Design the nut that holds a drone's propeller on its motor and also forms the nose of the hub.

Zero is the propeller hub's outer face, which has a round seat of 18. The motor's M8 × 1.25 stud stands out 10 from it. Pins below drive the propeller, so the nut carries no torque, but the propeller pulls away from the motor with up to 62 N.

It turns at up to 6,900 rpm. Half the rotors turn left and half right, all with the same right-hand stud, and the motors brake hard. The nut must not work loose, yet it has to come off in the field with a simple bar and a small hex key. Ground clearance is tight: keep it within 25 of the hub. Eight on each aircraft, 480 a year.

Some of these rotors brake in the direction that unscrews a right-hand nut, so friction alone isn't enough. An M3 set screw, 4 mm above the seat, goes in from the side and locks against the stud. It has a brass tip, because a bare steel point would bruise the stud's thread and the nut would jam on its way off.

The nut is turned from 6061 bar, which keeps the spinning mass low and true, and is anodised black. It is 17 mm in diameter, to sit on the hub's round seat, and 17 mm long.

The M8 bore is 14 mm deep, so all 10 mm of stud engages and its end never bottoms. The 62 N pull is slight for that thread.

A 3 mm cross hole for the bar lies 12 mm up, clear of the stud's end. The outer end is rounded to 7 mm in a second chucking.

CAD program (FreeCAD, mm):

```python
"""Spinner."""

import math

import FreeCAD as App
import Part
from FreeCAD import Vector

STUD_D = 8
SPINNER_D, SPINNER_L, SPINNER_R, SPINNER_THREAD, SPINNER_BAR_D, SPINNER_BAR_Z, SPINNER_LOCK_Z = 17, 17, 7, 14, 3, 12, 4


def rod(d, x, y0, y1, z=0):
    """A round bar along y."""
    return Part.makeCylinder(d / 2, y1 - y0, Vector(x, y0, z), Vector(0, 1, 0))


r = SPINNER_D / 2
outline = Part.makePolygon([
    Vector(r - SPINNER_R, 0, SPINNER_L),
    Vector(0, 0, SPINNER_L),
    Vector(0, 0, SPINNER_THREAD),
    Vector(STUD_D / 2, 0, SPINNER_THREAD),
    Vector(STUD_D / 2, 0, 0),
    Vector(r, 0, 0),
    Vector(r, 0, SPINNER_L - SPINNER_R),
])
bulge = SPINNER_R * math.sqrt(0.5)
arc = Part.Arc(
    Vector(r, 0, SPINNER_L - SPINNER_R),
    Vector(r - SPINNER_R + bulge, 0, SPINNER_L - SPINNER_R + bulge),
    Vector(r - SPINNER_R, 0, SPINNER_L),
).toShape()
profile = Part.Face(Part.Wire(outline.Edges + [arc]))
spinner = profile.revolve(Vector(0, 0, 0), Vector(0, 0, 1), 360)
spinner = spinner.cut(rod(SPINNER_BAR_D, 0, -r, r, SPINNER_BAR_Z))  # for a tommy bar
spinner = spinner.cut(Part.makeCylinder(1.5, SPINNER_D, Vector(0, 0, SPINNER_LOCK_Z), Vector(1, 0, 0)))  # for the set screw that locks it

result = spinner.removeSplitter()
Part.show(result)
```
